Design the push handle for the end of a cleaning trolley's top tray, 500 mm wide. Datum: top edge of the tray's end face, on the centre line.

- The tray's end face is 64 mm high and leans back by 1° above and below its middle. Distances behind the face and out of it are taken from that middle line, 0.6 mm in front of the top edge.
- At y = ±107 mm the tray has T-slots open upwards, 32 deep: 24 wide from 3 to 17 mm behind the face, with a 12 mm mouth through it, all narrowing downwards by 1° a side.
- Pilot holes of 3.3 mm lie 11 mm behind the face at y = ±107, from 32 to 47 mm down.
- At y = ±232, T-ribs stand out of the face from 3 to 32 mm down: neck 4 wide, crossbar 14 wide and 4 thick, beginning 3.7 mm out; these sizes are at the foot and narrow upwards by 1° a side.
- A cabinet door swings past 67 mm below the datum.
- Two gloved hands push or pull with 200 N and lean with 250 N, sometimes on one side only.
- Wiped daily with alcohol and alkaline cleaners.
- Yearly need: 5,000.

Leaning is the hard case: 250 N about 72 mm out makes 18 N m at the tray. The handle therefore hooks into the tray at four places. Two keys have a 4.4 mm bar, 23.5 mm wide, behind each slot's 12 mm mouth. The bar's slotted ends drop over the T-ribs. Four pads on the back press against the tray's face, and a long screw through each key only stops lifting.

Two loops give each hand its own grip, 28 mm wide and 33 mm deep. The windows leave about 30 mm for gloved fingers over a 110 mm length of grip. The bar along the tray is deeper, 43 mm, which still clears the door.

It is one PP injection moulding, hollow from below, with 3 mm walls, 2 to 3 mm behind the keys' pads and 3.3 to 4.4 mm at the pads beside the T-ribs, and 2.1 mm cross ribs. The mould parts along the stepped lower edge, but climbs to the top round the keys and pads, which its lower half forms. The windows are drafted so that they need no slides.

The part in CadQuery (millimetres):

```python
"""Handle: x = 0 on the middle line of the tray's end face, x pointing into the tray; z = 0 at the tray's top edge."""

from math import radians, tan
import cadquery as cq

WALL = 3
RIB = 2.1
DRAFT, RIB_DRAFT, SHUT_OFF = 1, 0.6, 5
CLEAR = 4.8
WIDTH = 500
RIM = 32
NOTCH_Y, NOTCH_X, NOTCH, MOUTH = 107, 10, (14, 24), 12
KEY_X, KEY_T, KEY_PAD = 11, 4.4, 34
HOOK_Y = 232
HOOK_NECK = 4
HOOK_PAD = 20
REACH, BAR, GRIP, HANDLE_H, GRIP_H, NOSE = 86, 27, 28, 43, 33, 16
WINDOW_Y, GAP_Y, SPLAY = (78, 216), 40, 42
HANDLE_RIBS = (20, NOTCH_Y - 5, NOTCH_Y + 5, 150, 190, WINDOW_Y[1] + 1.3)


def outline(points, r, z, grow=0):
    """A polygon at height z with corners of radius r, then offset by grow."""
    plane = cq.Workplane(origin=(0, 0, z))
    face = cq.Face.makeFromWires(plane.polyline(points).close().val())
    wire = face.fillet2D(r, face.Vertices()).outerWire()
    if grow:
        wire = wire.offset2D(grow)[0]
    return cq.Workplane(origin=(0, 0, z)).add(wire).toPending()


def pads(size, z0, z1, at, r=0, draft=DRAFT):
    """Rectangular pads, ribs or pockets, with corners of radius r, narrowing from z0 to z1."""
    plan = cq.Workplane(origin=(0, 0, z0)).pushPoints(at).rect(size[0] - 2 * r, size[1] - 2 * r)
    if r:
        plan = plan.offset2D(r)
    return plan.extrude(z1 - z0, taper=draft)


def handle_body(inset):
    """The outside of the handle (inset 0), or the room inside it (inset WALL)."""
    splay, side = tan(radians(SPLAY)), WIDTH / 2
    half = [(-0.4, side), (-REACH, side), (-REACH, GAP_Y + (REACH - BAR) * splay), (-BAR, GAP_Y)]
    plan = half + [(x, -y) for x, y in half[::-1]]
    body = outline(plan, 7, -HANDLE_H, -inset).extrude(HANDLE_H - inset, taper=DRAFT)
    nose = (
        cq.Workplane("XZ", origin=(inset, 0, -0.4 * inset))
        .polyline([(-REACH - 1, -NOSE - 1), (NOSE - REACH + 1, 1), (-REACH - 1, 1)])
        .close()
        .extrude(WIDTH, both=True)
    )
    window = [
        (-BAR, WINDOW_Y[0]),
        (-BAR, WINDOW_Y[1]),
        (GRIP - REACH, WINDOW_Y[1]),
        (GRIP - REACH, WINDOW_Y[0] + (REACH - GRIP - BAR) * splay),
    ]
    windows = outline(window, 4, 0, inset).extrude(-HANDLE_H, taper=DRAFT).mirror("XZ", union=True)
    body = body.cut(nose).cut(windows)
    if not inset:
        body = body.edges().filter(lambda e: e.BoundingBox().zmin > -NOSE - 1).fillet(2.5)
    return body


def handle_step():
    """What the grips lack of the bar's depth."""
    return pads((REACH, WIDTH + 20), -HANDLE_H, -GRIP_H, [(1 - BAR - REACH / 2, 0)], draft=20)


def handle_pad_steel(x):
    """The outlines of the four bearing pads, where the mould's core stands up behind the bar."""
    key_steel, hook_steel = (
        pads((KEY_PAD, width), -HANDLE_H, 0, [(x, s * y) for s in (-1, 1)], draft=SHUT_OFF)
        for width, y in ((KEY_PAD, NOTCH_Y), (HOOK_PAD, HOOK_Y))
    )
    return key_steel.union(hook_steel)


keys, hooks = ([s * y for s in (-1, 1)] for y in (NOTCH_Y, HOOK_Y))

# pads that bear on the tray's end wall
key_pads, hook_pads = (
    pads((WALL, width), 0, -HANDLE_H, [(0.3 - WALL / 2, y) for y in places], draft=RIB_DRAFT)
    for width, places in ((KEY_PAD, keys), (HOOK_PAD, hooks))
)
bearing = key_pads.union(hook_pads).intersect(handle_pad_steel(0))

room = (
    handle_body(WALL)
    # evens the wall behind the pads
    .union(pads((2 * WALL, KEY_PAD - 9), -HANDLE_H, -WALL, [(0.8 - 2 * WALL, y) for y in keys], 1.5, RIB_DRAFT))
    # ribs
    .cut(pads((REACH, RIB), 0, -HANDLE_H, [(-REACH / 2, s * y) for y in HANDLE_RIBS for s in (-1, 1)], draft=RIB_DRAFT))
)

# Under its cap each key has a hollow neck and a bar behind the notch's lips
neck_r = (MOUTH - 0.6) / 2
necks = (
    cq.Workplane(origin=(0, NOTCH_Y, 0))
    .moveTo(-2, -neck_r)
    .lineTo(KEY_X, -neck_r)
    .threePointArc((KEY_X + neck_r, 0), (KEY_X, neck_r))
    .lineTo(-2, neck_r)
    .close()
    .extrude(-RIM, taper=DRAFT)
    .mirror("XZ", union=True)
)
bores = cq.Workplane().pushPoints([(KEY_X, y) for y in keys]).circle(CLEAR / 2).extrude(-RIM, taper=-RIB_DRAFT)

handle = (
    handle_body(0)
    .union(bearing)
    .union(pads((NOTCH[0] - 0.5, NOTCH[1] - 0.5), 0, -WALL, [(NOTCH_X, y) for y in keys]))
    .union(pads((KEY_T, NOTCH[1] - 0.5), 0, -RIM, [(NOTCH_X - (NOTCH[0] - 0.5 - KEY_T) / 2, y) for y in keys]))
    .union(necks)
    .cut(pads((6, 5.5), -RIM, -WALL, [(3.3, y) for y in keys], 1, RIB_DRAFT))
    .cut(bores)
    # slots for the tray's T-ribs
    .cut(pads((4 * WALL, HOOK_NECK + 1), -HANDLE_H, -WALL, [(0, y) for y in hooks]))
    .cut(room)
    .cut(handle_step())
)

result = handle
```
